This plate carries one tilt bearing and the tilt drive of a floor-standing tilting table, 200 a year. x runs rearward from the tilt axis, z up from the floor.

- Skid: top at z 60, x -352 to 428. Cross tubes 60 x 40 on that level, at x -118 and 370. Back sheet at x 393.5.
- Tilt axis, z 555: 80 mm centring spigot; four 18 mm threaded bosses on a 102 square; 15 kN in a jam. The cradle arrives with its 55 mm trunnion collar welded on.
- Pinion, x 134.8, z 407.9: 80 mm bearing carrier, three M6 on a 104 circle, the first straight above; gearbox flange, four M12 on a 165 circle, at 45 degrees. Centre distance decides the gear mesh.
- Guard: M6 at x 134 and 348, z 117 and 565.
- End switches: M5 at (25.9, 332), (47.7, 276.3), (223, 529.1), (278.7, 507.3).
- Cable clip M5 at (138, 175); 32 mm grommet at (364, 186).
- Tilt stops: two blocks welded on the inner face, 12 wide and 28 high at (21.5, 422.7), 28 wide and 12 high at (129.5, 613.6); 14 kN in a jam.

Ahead and above, down to 325 below the tilt axis, clamp bolts sweep everything beyond 86 mm from it.

The cradle can't be threaded in sideways, so the bearing bore opens upward into a 64 mm slot, 4.5 mm clear of the collar on each side. The slot takes 106 degrees out of the 80 mm bore; the remaining 254 degrees reach past the middle on both sides and still centre the spigot.

I laser-cut 10 mm S235, which welds well to the skid and tubes. In a jam the spigot presses on it with only 15,000 / (80 x 10) = 19 MPa. Laser edges aren't good enough for the gear mesh, so the bearing and pinion bores are finished in one set-up, each with a lead-in.

The front edge steps back to x = -75 beside the bearing, and the top corner is rounded to stay within 86 mm of the axis. Lower down the foot runs forward to x = -348, under the sweep, for a long weld on the skid. The gearbox, carrier, guard and cable clip holes are tapped. The plate is powder coated after welding, with the threads and both bores masked: 0.08 mm of powder all round would take 0.16 off a bore, and the spigot has only 0.04 of play.

The part in CadQuery (millimetres):

```python
"""Near side plate, drawn flat: y is the height above the floor, z runs outward from the inner face."""

import math
import cadquery as cq

AXIS_Z = 555
SKID_H = 60
SIDE_T, SIDE_TOP, SIDE_REAR = 10, 625, 400
SIDE_FRONT = [(-348, SKID_H, 0), (-348, 96, 12), (15, 226, 65), (15, 438, 60), (-75, 456, 20), (-75, SIDE_TOP, 40)]  # x, z, corner radius
SIDE_BACK = [(345, SIDE_TOP, 25), (SIDE_REAR, 570, 8), (SIDE_REAR, SKID_H, 0)]
SLOT_W = 64  # the trunnions are lowered into it
GROMMET_AT = (364, 186)
GROMMET_D = 32
CLIP_AT = (138, 175)
GUARD_SCREWS = [(x, z) for z in (117, 565) for x in (134, 348)]
UCF_BOLTS = 102
CENTRING_D = 80
BOSS_HOLE = 18.4
MODULE = 3
SECTOR_TEETH, TILT_TEETH, TILT_PINION_ANGLE = 114, 19, -47.5
FA_PCD = 165
CARRIER_D = 80
CARRIER_PCD = 104
SWITCH_R = 210
SWITCH_LEAN = 48
SWITCH_HOLES = ((27, -10.5), (83, 10.5))
CLEARANCE = {3: 3.4, 4: 4.5, 5: 5.5, 6: 6.6, 8: 9, 10: 11, 12: 13.5}
LEAD_IN = 0.5  # a 45 degree chamfer at a bore's mouth


def polar(r, angle, about=(0, 0)):
    return about[0] + r * math.cos(math.radians(angle)), about[1] + r * math.sin(math.radians(angle))


def circle_of(d, count, start=0, about=(0, 0)):
    return [polar(d / 2, start + 360 * k / count, about) for k in range(count)]


def corners_of(w, h, about=(0, 0)):
    return [(about[0] + i * w / 2, about[1] + j * h / 2) for i in (-1, 1) for j in (-1, 1)]


TRUNNION_AT = (0, AXIS_Z)
BOSSES = corners_of(UCF_BOLTS, UCF_BOLTS, TRUNNION_AT)
TILT_PINION = polar(MODULE * (SECTOR_TEETH + TILT_TEETH) / 2, TILT_PINION_ANGLE, TRUNNION_AT)
FA_BOLTS = circle_of(FA_PCD, 4, 45, TILT_PINION)

# place, angle below the x axis, hand
SWITCHES = [((0, AXIS_Z - SWITCH_R), SWITCH_LEAN, 1), ((SWITCH_R, AXIS_Z), 90 - SWITCH_LEAN, -1)]
SWITCH_SCREWS = [
    polar(-y * hand, 90 - lean, polar(x, -lean, at))
    for at, lean, hand in SWITCHES
    for x, y in SWITCH_HOLES
]

# the workplane is the outer face, so that all holes are drilled from there
corners = SIDE_FRONT + SIDE_BACK
plate = (
    cq.Workplane("XY", origin=(0, 0, SIDE_T))
    .polyline([(x, y) for x, y, r in corners])
    .close()
    .extrude(-SIDE_T)
)
for x, y, r in corners:
    if r:
        plate = plate.edges("|Z").edges(cq.selectors.NearestToPointSelector((x, y, SIDE_T / 2))).fillet(r)

plate = (
    plate
    .pushPoints([(0, SIDE_TOP)])
    .slot2D(2 * (SIDE_TOP - AXIS_Z) + SLOT_W, SLOT_W, 90)
    .cutBlind(-SIDE_T)
    .pushPoints([TRUNNION_AT])
    .cskHole(CENTRING_D, CENTRING_D + 2 * LEAD_IN, 90)
    .pushPoints(BOSSES)
    .hole(BOSS_HOLE)
    .pushPoints([TILT_PINION])
    .cskHole(CARRIER_D, CARRIER_D + 2 * LEAD_IN, 90)
    .pushPoints(FA_BOLTS)
    .hole(12)  # no straight key reaches in behind the worm box, so screws from inside stand here as studs
    .pushPoints(GUARD_SCREWS + circle_of(CARRIER_PCD, 3, 90, TILT_PINION))
    .hole(6)
    .pushPoints(SWITCH_SCREWS)
    .hole(CLEARANCE[5])
    .pushPoints([CLIP_AT])
    .hole(5)
    .pushPoints([GROMMET_AT])
    .hole(GROMMET_D)
)

result = plate
```
